Lower end cover of a carrier. Lengths are from the vehicle's middle, heights from the floor.
- Body outline: 2,000 mm wide, ending at 2,500, corners cut 200 mm at 45°. Side panels stop at 2,169.
- It covers heights 150 to 460.
- Each side: an M6 fixing at 2,185, height 250. The cover must shift 1.5 mm lengthwise either way.
- End face: a bumper rail's M5 screws at 243 and 729 mm each side of centre, height 170, into a frame tube whose face is at 2,497; a 14 mm cable hole at 680 on the right, seen from outside.
- Each corner face: a screwed plate, M5 on 96 x 176 mm, centred at height 305; its screws go into tapped strips welded behind the cover. Behind it two switch bodies, 30 x 40 mm, reach in at heights 255 and 350.
- Right side, seen from outside the end: a 6.35 mm aerial socket at 2,240, height 268.
- 80 a year.

The cover goes round five faces, and I make them from one sheet. Four 45° bends, each only 310 mm long, replace four welded corner seams that would need grinding before paint. The flat blank is about 2.42 m long, and all openings are laser cut in it before folding.

The sheet is 3 mm S235. It fills the space between the outline and the frame tube's face, so the bumper's screws clamp it straight against the tube and a knock goes into the frame.

The rear edges stop at 2,171, which leaves a 2 mm seam to the side panels. The two side fixings are slots, 6.6 mm wide and 3 mm longer than that, so the cover can lie against the tube wherever welding has left it. Each corner has a window of 70 x 150 mm that both switch bodies pass through, and the screwed plate covers it.

CAD program (CadQuery, mm):

```python
"""Nose wrap."""

import math
import cadquery as cq

LENGTH = 5000
WIDTH = 2000
CORNER = 200  # chamfer of the four corners
SKIRT_Z = 150
LEDGE_Z = 460
SKIN, BEND_R = 3, 3
SEAM = 2  # between panels
END_FRAME_X = 2170
SCREW_ROWS_Z = (250, 533)  # on this cover's sides, on the cover above
SCREW_OFFSET = 15  # side fixings from END_FRAME_X
CORNER_SCREWS = (96, 176)
CORNER_PLATE_Z = 305
CORNER_WINDOW = (70, 150)
ANTENNA_X = 2240
ANTENNA_Z = 268
EDGE_Z = 170
RAIL_SCREW_PITCH, RAIL_SCREW_COUNT, RAIL_LEAD_X, LEAD_HOLE = 486, 4, 680, 14  # the bumper's M8 plug passes the hole and its sleeve
NOSE_SLOT = 3
SIDE_Y, END_X = WIDTH / 2, LENGTH / 2
NOSE_SCREW_X = END_FRAME_X + SCREW_OFFSET
RAIL_XS = [(i - (RAIL_SCREW_COUNT - 1) / 2) * RAIL_SCREW_PITCH for i in range(RAIL_SCREW_COUNT)]
CLEAR = {3: 3.4, 4: 4.5, 5: 5.5, 6: 6.6, 8: 9, 10: 11, 12: 13.5}  # ISO 273


def plan(inset=0):
    """The vehicle's outline from above, drawn in by inset."""
    x, y, c = END_X - inset, SIDE_Y - inset, CORNER - inset * (2 - math.sqrt(2))
    return [(x - c, -y), (x, c - y), (x, y - c), (x - c, y), (c - x, y), (-x, y - c), (-x, c - y), (c - x, -y)]


def nose_block(inset, radius):
    """The nose as a solid block, drawn in by inset, its upright bends rounded."""
    y = SIDE_Y - inset
    return (
        cq.Workplane("XY", origin=(0, 0, SKIRT_Z))
        .polyline([(x0, -y), *plan(inset)[:4], (x0, y)])
        .close()
        .extrude(LEDGE_Z - SKIRT_Z)
        .edges("|Z and (not <X)")
        .fillet(radius)
    )


def nose_slot(z):
    """It lets the nose shift along the vehicle. A 10.5 mm button head covers it in the middle position; at the full shift 1 mm of it shows."""
    return (
        cq.Workplane("XZ")
        .center(NOSE_SCREW_X, z)
        .slot2D(NOSE_SLOT + CLEAR[6], CLEAR[6])
        .extrude(SIDE_Y, both=True)
    )


x0 = END_FRAME_X + SEAM / 2
wrap = nose_block(0, BEND_R + SKIN).cut(nose_block(SKIN, BEND_R))

# corner windows and their screws
window = cq.Sketch().rect(*CORNER_WINDOW).vertices().fillet(15)
for sign in (-1, 1):
    corner_face = cq.Plane(
        origin=(END_X - CORNER / 2, sign * (SIDE_Y - CORNER / 2), CORNER_PLATE_Z),
        xDir=(-sign, 1, 0),
        normal=(1, sign, 0),
    )
    wrap = wrap.cut(cq.Workplane(corner_face).placeSketch(window).extrude(-SKIN))
    wrap = wrap.cut(
        cq.Workplane(corner_face)
        .rect(*CORNER_SCREWS, forConstruction=True)
        .vertices()
        .circle(CLEAR[5] / 2)
        .extrude(-SKIN)
    )

# bumper rail screws and lead
wrap = wrap.cut(
    cq.Workplane("YZ", origin=(END_X, 0, 0))
    .pushPoints([(x, EDGE_Z) for x in RAIL_XS])
    .circle(CLEAR[5] / 2)
    .extrude(-SKIN)
)
wrap = wrap.cut(
    cq.Workplane("YZ", origin=(END_X, 0, 0))
    .center(RAIL_LEAD_X, EDGE_Z)
    .circle(LEAD_HOLE / 2)
    .extrude(-SKIN)
)

# side fixings and antenna
wrap = wrap.cut(nose_slot(SCREW_ROWS_Z[0]))
wrap = wrap.cut(
    cq.Workplane("XZ", origin=(ANTENNA_X, SIDE_Y, ANTENNA_Z))
    .circle(6.5 / 2)
    .extrude(2 * SKIN)
)

result = wrap
```
